This part pushes a row of twelve used tips off a pipette. x counts up from the head's lower face, y along the row from its middle.

The tips sit at 9 mm pitch on barrels of 5.45 mm. Their rims are at x -6, 6.5 mm across outside and 5.4 mm inside. I estimate 4.7 N to free one, which is over after 1.7 mm. The finger lever can bring about 38 N.

Two steel rods at y ±9 drive the part 6 mm down and draw it back. Their knurled ends are 1.5 mm thick and reach down to x 2.5.

It moves through an opening in the head's face, 109.1 x 9.5 mm, narrowing to 7.3 mm over the last 4 mm at each end. The opening's wall is 1.8 mm thick, and a rib inside the head starts at x 8. It gets wiped with ethanol. Plan for 5,000 a year.

Twelve tips at once would need 12 x 4.7 = 56 N, and only 38 N is there. So the lower face is hollow, from x -5.4 at its ends to -2.7 in the middle. It meets the outer pair after 1.1 mm and the middle pair after 3.3 mm. That leaves every tip at least 2.7 mm of push, and 1.7 frees it.

The holes are 5.8 mm, which clears the barrels but catches the 6.5 mm rims. Each has a 45° countersink, so a rim on the sloping face is still met squarely. Towards the ends of the row it touches only the outer half of the rim, and on the last tip the inner side stands about 0.25 mm clear. That half spans the rim's full width, which is enough to push the tip off.

It is moulded in acetal, which slides well on barrels and head. Holes and trough all run along the barrels, so the tool pulls straight.

The upper side is a trough with walls 1.3 mm thick and about 10 mm high. One tip at each end, 40.5 mm beyond its rod, bends them by roughly 4.7 x 40.5² x (40.5 + 27) / (3 x 2,700 x 235) = 0.27 mm. The 27 is for the 18 mm between the rods, which bends too.

The rods are pressed 5 mm deep into 1.45 mm holes. At full travel the top edge is still 1.5 mm inside the head.

CAD program (FreeCAD, mm):

```python
"""Stripper."""

from math import radians, tan

import FreeCAD as App
import Part
from FreeCAD import Vector

DRAFT = 0.6
CHANNELS, PITCH = 12, 9
ROW = [PITCH * (i - (CHANNELS - 1) / 2) for i in range(CHANNELS)]
CONE_D = 4.75
CONE_TAPER = 0.07
CONE_L = 10
BARREL_D = CONE_D + CONE_TAPER * CONE_L
HEAD_Z = 7
STRIPPER_Y, STRIPPER_Z, STRIPPER_TOP, STRIPPER_MID, STRIPPER_END = 54.3, 4.5, 7.5, -2.7, -5.4
STRIPPER_HOLE = BARREL_D + 0.35
PUSH_SEAT = 1.45
PUSH_X = 2.5
ALONG = Vector(1, 0, 0)


def rib(y0, y1, z0, z1, x0, x1):
    """A rectangle that has its size at x0 and widens toward x1."""
    grow = abs(x1 - x0) * tan(radians(DRAFT))
    wires = []
    for x, g in ((x0, 0), (x1, grow)):
        wires.append(Part.makePolygon([
            Vector(x, y0 - g, z0 - g),
            Vector(x, y1 + g, z0 - g),
            Vector(x, y1 + g, z1 + g),
            Vector(x, y0 - g, z1 + g),
            Vector(x, y0 - g, z0 - g),
        ]))
    return Part.makeLoft(wires, True, True)


def post(y, d, x0, x1):
    """A cored hole that has its size at x0 and widens toward x1."""
    wide = d / 2 + abs(x1 - x0) * tan(radians(DRAFT))
    return Part.makeCone(d / 2, wide, x1 - x0, Vector(x0, y, 0), ALONG)


def stripper_outline():
    y, z, knee = STRIPPER_Y, STRIPPER_Z, ROW[-1] + 1
    half = [(knee, -z), (y, 1.1 - z), (y, z - 1.1), (knee, z)]
    return half + [(-a, -b) for a, b in half]


def stripper_skin():
    points = [Vector(STRIPPER_TOP, y, z) for y, z in stripper_outline()]
    top = Part.Face(Part.makePolygon(points + points[:1]))
    length = STRIPPER_TOP - STRIPPER_END + 1
    bottom = top.makeOffset2D(-length * tan(radians(DRAFT)), join=2)
    bottom = bottom.translated(Vector(-length, 0, 0))
    skin = Part.makeLoft([top.Wires[0], bottom.Wires[0]], True, True)

    # the hollow face meets the outer tips first
    y = STRIPPER_Y + 0.5
    arc = Part.Arc(Vector(STRIPPER_END, -y, 0), Vector(STRIPPER_MID, 0, 0), Vector(STRIPPER_END, y, 0))
    back = Part.makePolygon([
        Vector(STRIPPER_END, y, 0),
        Vector(-9, y, 0),
        Vector(-9, -y, 0),
        Vector(STRIPPER_END, -y, 0),
    ])
    profile = Part.Face(Part.Wire([arc.toShape()] + back.Edges))
    hollow = profile.extrude(Vector(0, 0, HEAD_Z)).fuse(profile.extrude(Vector(0, 0, -HEAD_Z)))
    skin = skin.cut(hollow.removeSplitter())

    r = STRIPPER_HOLE / 2
    for y in ROW:  # each countersink meets its tip squarely
        face = STRIPPER_MID + (STRIPPER_END - STRIPPER_MID) * (y / STRIPPER_Y) ** 2
        sink = Part.makeCone(r + 1.2, r - 0.2, 1.4, Vector(face - 0.8, y, 0), ALONG)
        # the seam lies in the XY plane, clear of the steep sides of the cut
        skin = skin.cut(sink.rotated(Vector(face, y, 0), ALONG, -90))
    return skin


body = stripper_skin()
body = body.cut(rib(ROW[0], ROW[-1], -3.1, 3.1, STRIPPER_MID + 1.3, STRIPPER_TOP + 1))

bars = []
for y in (-PITCH, PITCH):
    bars.append(rib(y - 3, y + 3, -1.7, 1.7, STRIPPER_TOP, STRIPPER_MID + 1))  # seats of the push rods
    bars.append(rib(y - 0.5, y + 0.5, -3.5, 3.5, STRIPPER_TOP, STRIPPER_MID + 1))
body = body.fuse(bars).removeSplitter()

for y in ROW:
    body = body.cut(post(y, STRIPPER_HOLE, STRIPPER_END, STRIPPER_TOP + 1))

seat = PUSH_SEAT / 2
for y in (-PITCH, PITCH):
    bore = Part.makeCylinder(seat, STRIPPER_TOP - 0.4 - PUSH_X, Vector(PUSH_X, y, 0), ALONG)
    mouth = Part.makeCone(seat, seat + 0.15, 0.4, Vector(STRIPPER_TOP - 0.4, y, 0), ALONG)
    body = body.cut(bore.fuse(mouth))

result = body
Part.show(result)
```
